- Joins an actuator's rod to the lifting arm of a small robot, and lets the two turn against each other.
- Measured from the arm's left outer face, along the pin:
  - arm: two cheeks of 1.5 sheet, 46.4 over their outsides, each with an 8.0 hole;
  - rod eye: 12 wide with an 8 hole, midway between the cheeks;
  - a loose spacer with an 8.1 bore on each side of the eye.
- Load: 750 N rated and 1,000 N peak from the rod, across the pin.
- Motion: under 10° between rod and arm, slow, a few times an hour.
- Dry dust. It must come out with hand tools when the actuator is changed.
- Quantity: 200 a year.

The cheeks are far apart for an 8 mm pin, so bending decides. At 1,000 N each cheek carries 500 N. With the load spread over the 12 mm eye, the moment is 500 x (22.4 - 3) = 9,700 N mm. On a 7.95 mm shank that is 197 MPa. Mild steel would be close to yielding; 42CrMo4 has ample reserve.

The pin is turned from bar in one piece and zinc plated. The shank's 0.05 mm of play leaves room for the plating and lets the pin slide in by hand.

A head 12 mm across and 2 mm high stops it on one side. On the other, a groove of 6 mm diameter takes a standard E-clip, which comes off with a screwdriver. Head and groove are 47.2 mm apart, 0.8 mm more than the arm's width, so the clip doesn't squeeze the cheeks. The tail is chamfered to find the holes.

The part in build123d (millimetres):

```python
"""Rod pin."""

from build123d import *

LOOSE = 0.8  # play against a bent or welded face
EDGE = 0.5  # lead-in chamfer
ARM_W = 46.4
PIN_D, PIN_PLAY, PIN_HEAD, PIN_TAIL, PIN_GROOVE = 8, 0.05, (12, 2), 3, (6, 0.75)  # groove for a DIN 6799 clip
ROD_GRIP = ARM_W + LOOSE


def outline(*corners):
    """A face through corners (x, y) or (x, y, radius)."""
    if sum(a[0] * b[1] - b[0] * a[1] for a, b in zip(corners, corners[1:] + corners[:1])) < 0:
        corners = corners[::-1]
    with BuildSketch() as face:
        Polygon(*[c[:2] for c in corners], align=None)
        for x, y, radius in (c for c in corners if len(c) > 2):
            fillet(face.vertices().sort_by_distance((x, y, 0))[0], radius)
    return face.sketch


def turned(*corners):
    """Adds the body that an outline of (radius, z) sweeps about z."""
    revolve(Plane.XZ * outline(*corners), Axis.Z)


grip = ROD_GRIP

r, (head_d, head_h), (groove_d, groove_w), end = (PIN_D - PIN_PLAY) / 2, PIN_HEAD, PIN_GROOVE, grip + PIN_TAIL
with BuildPart() as pin:
    turned((0, -head_h), (head_d / 2 - EDGE, -head_h), (head_d / 2, EDGE - head_h), (head_d / 2, 0), (r, 0), (r, grip), (groove_d / 2, grip),
           (groove_d / 2, grip + groove_w), (r, grip + groove_w), (r, end - EDGE), (r - EDGE, end), (0, end))

result = pin.part
```
